Two weatherproof pods tilt beside a patrol robot's head, each a case for either a camera 50 mm wide and 60 mm high or a lamp board of 74 × 72 mm with 6 mm corners. Toward the head, 47 mm from the pod's long axis, the case is bedded in sealant on a flat disc with a 33.9 mm boss at the tilt axis and four M4 screws, set with threadlocker, 40 mm ahead and behind and 14 mm above and below; opposite, a curved sun shield of 61 mm inner radius is held by M3 screws 39 mm ahead of and 54 mm behind the tilt axis. Sealed covers close the ends, 85 mm ahead and 105 mm behind, each with an O-ring 3.6 mm inside and two 2.9 mm screws on sealing washers 8.6 mm inside, one above and one below, 25 degrees from the upright toward the shield; 300 cases a year face rain and sun.

The section is the same from end to end, so one extruded profile in 6063 replaces a milled case: saw it to 190 mm, drill and tap it, and mill the lead-ins at its ends. The profile is a tube of 55 mm radius with 3 mm walls and a flat side. Its bore of 52 mm radius takes the lamp board, whose corners reach 49 mm.

The flat is 5 mm thick, which gives the M4 screws seven turns of thread. A 34 mm hole in it takes the disc's boss and lets the leads in. Hole and threads go right through, so sealant and threadlocker must close them.

On the outer side a rib 10 mm wide rises to 61 mm. It carries the shield and keeps 6 mm of air under it. Bore to rib top is 9 mm, so the M3 holes end blind and let no water in.

Each end has a 30-degree lead-in for the O-ring. It is under 2 mm long, and the cover's screw holes lie beyond the ring, so the ring never crosses a sharp hole. These holes open behind the ring, so only the washers under the screw heads keep the rain out of them. The tube is powder coated, with the 34 mm hole and all threads plugged: even 0.06 mm of powder a side would take 0.12 mm off a hole that clears its boss by 0.1 mm.

The model, in build123d:

```python
"""Pod tube."""

import math
from build123d import *

X, Y, Z = Vector(1, 0, 0), Vector(0, 1, 0), Vector(0, 0, 1)
ADD, CUT, KEEP = Mode.ADD, Mode.SUBTRACT, Mode.INTERSECT
SIDES = (1, -1)
FAR = 900  # beyond every piece
PITCH = {2: 0.4, 3: 0.5, 4: 0.7, 5: 0.8, 6: 1, 8: 1.25, 10: 1.5}
CLEAR = {3: 3.4, 4: 4.5, 5: 5.5, 6: 6.6, 8: 9, 10: 11}
POD_R = 55
POD_FLAT = 47
POD_WALL = 3
POD_FLAT_WALL = 5
POD_FRONT = -85
POD_REAR = 105
POD_HUB_SCREWS = (80, 28)
POD_BOSS = 34
POD_LEAD_IN = 0.8
SPIGOT_SCREW_Y = 8.6
SPIGOT_SCREW_ANGLE = 25
SHIELD_R = 61
SHIELD_SCREWS_Y = (-39, 54)
SHIELD_THREAD = 5.5


def at(origin, z=Z, x=None):
    """A place whose z axis points along z."""
    return Plane(origin, x_dir=x, z_dir=z).location


def spot(place, x=0, y=0, z=0):
    return (place * Pos(x, y, z)).position


def way(place, axis=Z):
    return spot(place, *axis) - place.position


def polar(radius, angle):
    """(across, up), with the angle measured from the upright."""
    return radius * math.sin(math.radians(angle)), radius * math.cos(math.radians(angle))


def corners(width, height):
    return [(sx * width / 2, sy * height / 2) for sx in SIDES for sy in SIDES]


def rod(d, start, along, length, mode=ADD):
    with Locations(at(start, along)):
        Cylinder(d / 2, length, align=(Align.CENTER, Align.CENTER, Align.MIN), mode=mode)


def bore(d, start, along, depth):
    rod(d, start, along, depth, CUT)


def turn(outside, inside=(), place=Location(), mode=ADD):
    """Revolves about z what lies between two lines of (diameter, z)."""
    inside = inside or [(0, outside[0][1]), (0, outside[-1][1])]
    line = list(dict.fromkeys((d / 2, 0, z) for d, z in [*outside, *inside[::-1]]))
    add(place * Solid.revolve(Face(Wire.make_polygon(line)), 360, Axis.Z), mode=mode)


def drilled(d, start, along, depth):
    turn([(d, 0), (d, depth), (0, depth + 0.3 * d)], place=at(start, along), mode=CUT)


def tapped(d, start, along, depth):
    bore(d, start, along, depth)
    drilled(d - PITCH[d], start, along, depth + 3 * PITCH[d])


def prism(sketch, plane, start, end, mode=ADD):
    extrude(plane.offset(start) * sketch, end - start, dir=plane.z_dir, mode=mode)


def pod_section(radius, flat_x):
    """Seen along the pod; the flat lies toward the head."""
    with BuildSketch() as sketch:
        Circle(radius)
        with Locations((-flat_x, 0)):
            Rectangle(FAR, FAR, align=(Align.MIN, Align.CENTER), mode=KEEP)
        fillet(sketch.vertices(), 4)
    return sketch.sketch


def pod_bore(inset=0):
    return pod_section(POD_R - POD_WALL - inset, POD_FLAT - POD_FLAT_WALL - inset)


def pod_profile():
    with BuildSketch() as sketch:
        Circle(SHIELD_R)
        with Locations((SHIELD_R / 2, 0)):
            Rectangle(SHIELD_R, 10, mode=KEEP)  # the rib that carries the sun shield
        add(pod_section(POD_R, POD_FLAT))
        add(pod_bore(), mode=CUT)
    return sketch.sketch


SPIGOT_SCREWS_Y = (POD_FRONT + SPIGOT_SCREW_Y, POD_REAR - SPIGOT_SCREW_Y)


def spigot_screws(*ends):
    """On the tube's outside, above and below."""
    x, z = polar(1, SPIGOT_SCREW_ANGLE)
    return [at((POD_R * x, y, s * POD_R * z), (x, 0, s * z)) for y in ends for s in SIDES]


with BuildPart() as tube:
    prism(pod_profile(), Plane.XZ, -POD_REAR, -POD_FRONT)
    bore(POD_BOSS, (-POD_FLAT, 0, 0), X, 20)
    for y, z in corners(*POD_HUB_SCREWS):
        bore(4, (-POD_FLAT, y, z), X, 10)
    for y in SHIELD_SCREWS_Y:
        tapped(3, (SHIELD_R, y, 0), -X, SHIELD_THREAD)
    for place in spigot_screws(*SPIGOT_SCREWS_Y):
        bore(CLEAR[3], place.position, -way(place), 2 * POD_WALL)
    for y, inward in ((POD_FRONT, Y), (POD_REAR, -Y)):
        extrude(Plane.XZ.offset(-y) * offset(pod_bore(), POD_LEAD_IN, mode=Mode.PRIVATE), 2 * POD_LEAD_IN, dir=inward, taper=30, mode=CUT)

result = tube.part
```
